Belt tension pulls a conveyor's idler sideways with 960 N, and this fixed axle passes it to two sliding blocks. The idler turns on two 6204 bearings (bore 20 mm) whose outer faces lie 100 mm each way from the middle; outside one comes a 1.5 mm washer, and outside the other a wave spring washer, 3 mm high when free and squeezed to 1.5 mm. The blocks are 6.5 mm thick, with inner faces 105.3 mm from the middle. Each has a fork 10.2 mm wide that opens away from the pull, with its floor 10 mm from the axis. The axle must not turn, may not stand out beyond the blocks, and must keep the bearings from wandering outward. The bearings are pushed on by hand. Plan for 80 a year.

Each block takes 480 N, 15.6 mm outside its bearing's middle. That is 7.5 N m, or under 10 MPa in a 20 mm bar, so plain S355 is enough and the bearing bore sets the diameter.

The inner rings stand still while the load keeps one direction, so they don't creep and can have a sliding fit. The bar is ground centreless to 19.99 mm.

- **Length:** 222 mm, which leaves each end 0.8 mm inside its block's outer face when the axle is centred. At 223.6 mm it would be flush there, but its flats would be 0.3 mm longer than the blocks are thick, and an axle that slides sideways would stand out by 0.3 mm, which it may not. At 222 mm the end stays 0.5 mm inside even then, so an axle cut 0.5 mm too long doesn't stand out either.
- **Flats:** 10 mm across and 6 mm long at each end. They stop the axle in the 10.2 mm forks, and their shoulders leave 0.3 mm to each block. All four are milled from one zero, so both ends line up.
- **Grooves:** 19 mm in diameter and 1.3 mm wide, with their outer flanks 102.7 mm from the middle. That is 100 plus 1.5 mm for the washer or the squeezed spring and a 1.2 mm circlip, which holds the bearing. The spring takes up the tolerances of length.

The ends have 0.5 mm chamfers.

The part in build123d (millimetres):

```python
"""Idler axle."""

from build123d import *

BELT_W = 200
DRUM_L = BELT_W + 8
BEARING_BORE = 20
SLIDE_FIT = 0.01
LEAD_IN = 0.5
AXLE_L, AXLE_FLATS, AXLE_FLAT_L, CIRCLIP_T, CIRCLIP_GROOVE_D, CIRCLIP_GROOVE_W = 222, 10, 6, 1.2, 19, 1.3  # the flats are shorter than the blocks are thick, so that no end stands out
IDLER_BEARING_X = DRUM_L / 2 - 4
AXLE_WASHER_T = 1.5
CIRCLIP_X = IDLER_BEARING_X + AXLE_WASHER_T + CIRCLIP_T  # the grooves' outer flanks
CUT = Mode.SUBTRACT


def outline(points, plane=Plane.XZ):
    """A closed outline; a third number rounds that corner."""
    if sum(a[0] * b[1] - a[1] * b[0] for a, b in zip(points, [*points[1:], points[0]])) < 0:
        points = points[::-1]
    with BuildSketch(plane) as sketch:
        Polygon(*[p[:2] for p in points], align=None)
        for u, v, radius in (p for p in points if len(p) == 3):
            fillet(sketch.vertices().sort_by_distance((u, v, 0))[0], radius)
    return sketch.sketch


with BuildPart() as part:
    Cylinder((BEARING_BORE - SLIDE_FIT) / 2, AXLE_L)
    chamfer(part.edges().filter_by(GeomType.CIRCLE), LEAD_IN)
    for s in (-1, 1):
        near, far = s * (CIRCLIP_X - CIRCLIP_GROOVE_W), s * CIRCLIP_X  # groove DIN 471
        revolve(outline([(CIRCLIP_GROOVE_D / 2, near), (BEARING_BORE, near), (BEARING_BORE, far), (CIRCLIP_GROOVE_D / 2, far)]), Axis.Z, mode=CUT)
        with Locations(*[(0, side * (AXLE_FLATS / 2 + 5), s * AXLE_L / 2) for side in (-1, 1)]):
            Box(BEARING_BORE, 10, 2 * AXLE_FLAT_L, mode=CUT)

result = part.part
```
